The robot's camera head is a milled aluminium box that opens upward, and it needs a cover. Datum: pan axis, and the top of the gasket as z = 0; y is the way the cameras look.

The box is x = ±57, y = -85 to 50, with 8 mm corners. Its opening is x = ±52, y = -76 to 41. M3 threads are at x = ±30, y = -80 and 45.

Inside, two pulley hubs rise 5.2 mm above z = 0: 18 mm across at (-35, -33), and 15 mm at (4, -38), where a shaft end stands 1 mm higher. A circuit board of 64 × 46 mm, centred at (10, 12), hangs 5 mm below the cover by holes 56 × 38 mm apart; its wire ends need room above it.

Camera housings swing past at x = ±70. Water drips from above. Technicians open this for repairs. 150 a year.

Pulleys and board both need depth in the cover, and the gasket needs a flat, stiff rim. At 150 a year I mill it from both sides in aluminium 6061-T6 and powder coat it.

It is 13 mm high. Pockets 10 mm deep leave a 3 mm roof, 4.8 mm over the pulley hubs and 3.8 mm over the shaft end. Over the board, two crossing pockets leave solid lands at its four corners. There the M3 threads are blind, 7 mm deep, so no hole goes through to the wet side.

The top edge has an 8 mm chamfer. Even where it comes closest to a pocket, about 3.5 mm of wall is left.

Four screws are sunk into 6.5 mm counterbores and clamp on 4 mm of metal. They stand in the thick rims at front and back, outside the box's opening, so water that runs down a screw stays outside the seal's inner edge.

The model, in CadQuery:

```python
"""Head lid."""

import cadquery as cq


def four(x, y, at=(0, 0)):
    """The corners of a pattern, x and y to each side of a point."""
    return [(at[0] + i * x, at[1] + k * y) for i in (-1, 1) for k in (-1, 1)]


SIDES = (1, -1)
PITCH = {3: 0.5, 4: 0.7, 5: 0.8, 6: 1, 8: 1.25}
CLEAR = {3: 3.4, 4: 4.5, 5: 5.5, 6: 6.6, 8: 9}
COUNTERBORE = {3: 6.5, 4: 8, 5: 10}
AXIS_HOLES = four(28, 19)
TILT_BOARD_AT = (10, 12)
HOUSING_HALF = 57
HOUSING_Y = (-85, 50)
HOUSING_R = 8
HEAD_LID_H = 13
HEAD_LID_CHAMFER = 8
HEAD_LID_POCKET = 10
HEAD_LID_SCREWS = [(s * 30, y) for s in SIDES for y in (HOUSING_Y[0] + 5, HOUSING_Y[1] - 5)]


def shifted(points, by):
    return [(x + by[0], y + by[1]) for x, y in points]


def block(x, y, z, r):
    """A box between two values on each axis, its upright edges rounded."""
    return (
        cq.Workplane("XY", origin=(sum(x) / 2, sum(y) / 2, z[0]))
        .rect(x[1] - x[0], y[1] - y[0])
        .extrude(z[1] - z[0])
        .edges("|Z")
        .fillet(r)
    )


def span(width, middle=0):
    return middle - width / 2, middle + width / 2


def tap(d, depth, points):
    """A blind thread from the underside, drilled three pitches deeper."""
    holes = cq.Workplane("XY").pushPoints(points)
    thread = holes.circle(d / 2).extrude(depth)
    core = (
        cq.Workplane("XY")
        .pushPoints(points)
        .circle((d - PITCH[d]) / 2)
        .extrude(depth + 3 * PITCH[d])
    )
    return thread.union(core)


HEAD_LID_SEAT = 4

bosses = shifted(AXIS_HOLES, TILT_BOARD_AT)
lid = (
    block(span(2 * HOUSING_HALF), HOUSING_Y, (0, HEAD_LID_H), HOUSING_R + 1)
    .faces(">Z")
    .edges()
    .chamfer(HEAD_LID_CHAMFER)
)
# room for the pulleys
lid = lid.cut(block(span(2 * HOUSING_HALF - 20), (HOUSING_Y[0] + 11, -11), (0, HEAD_LID_POCKET), 7))
lid = (
    lid.faces(">Z")
    .workplane(origin=(0, 0, HEAD_LID_H))
    .pushPoints(HEAD_LID_SCREWS)
    .cboreHole(CLEAR[3], COUNTERBORE[3], HEAD_LID_H - HEAD_LID_SEAT)
)
# and for the wire ends above the board
lid = lid.cut(block(span(44, TILT_BOARD_AT[0]), (-20, HOUSING_Y[1] - 11), (0, HEAD_LID_POCKET), 7))
lid = lid.cut(block(span(2 * HOUSING_HALF - 20), span(26, TILT_BOARD_AT[1]), (0, HEAD_LID_POCKET), 7))
lid = lid.cut(tap(3, 7, bosses))

result = lid
```
